- Sliding contact that feeds lamps in a toy's turning propeller, up to 100 mA.
- Two per toy, 400,000 a year: one rubs on a 2 mm steel shaft, the other on a brass ring 6 mm in diameter and 3.6 mm high. Both turn at about 490 rpm.
- Each sits on a plastic post, 4.6 mm across, cored for a 2.3 mm screw. The post's axis is square to the shaft and passes 9 mm beside it.
- The post's end lies 0.4 mm behind the plane that touches the shaft or ring.
- About 4.9 mm of bare shaft is free for the contact.
- A lead is soldered to each one. It must keep pressing as it wears.

The post's offset already gives a preload of 0.4 mm, so a flat blank is enough: no bend to form, and the same piece serves both places.

I use spring-hard phosphor bronze, 0.15 mm thick. It conducts, solders and keeps its spring. The finger is 2 mm wide, which fits both the ring and the bare shaft. From the edge of its base to the contact it is 6.3 mm long. Bent by 0.4 mm it presses with 3 × 110,000 × 0.00056 × 0.4 / 250 = 0.3 N, light enough for little drag. The root stress is 0.3 × 6.3 / 0.0075 = 250 MPa, well inside what this hard strip bears, so the pressure lasts.

The finger runs 2 mm past the contact, so that position errors don't matter. Its base is a 5.4 mm square with a 2.5 mm hole, with room for the solder joint at the edge. It is blanked with the finger along the rolling direction, where the strip resists cracking best.

CAD program (CadQuery, mm):

```python
"""Wiper."""

import cadquery as cq

WIPER_X = 9
WIPER_T = 0.15
WIPER_HOLE = 2.5


def wiper_outline():
    """(x, y, corner radius) about its screw."""
    return [(-2.7, -2.7, 1.5), (2.7, -2.7, 1), (2.7, -1, 0.5), (WIPER_X + 2, -1, 0.5), (WIPER_X + 2, 1, 0.5), (2.7, 1, 0.5), (2.7, 2.7, 1), (-2.7, 2.7, 1.5)]


corners = wiper_outline()
thickness = WIPER_T
holes = [((0, 0), WIPER_HOLE)]

piece = cq.Workplane("XY").polyline([c[:2] for c in corners]).close().extrude(thickness)
for x, y, r in corners:
    corner = cq.selectors.NearestToPointSelector((x, y, thickness / 2))
    piece = piece.edges("|Z").edges(corner).fillet(r)
for at, d in holes:
    piece = piece.cut(cq.Workplane("XY").moveTo(*at).circle(d / 2).extrude(thickness))

result = piece
```
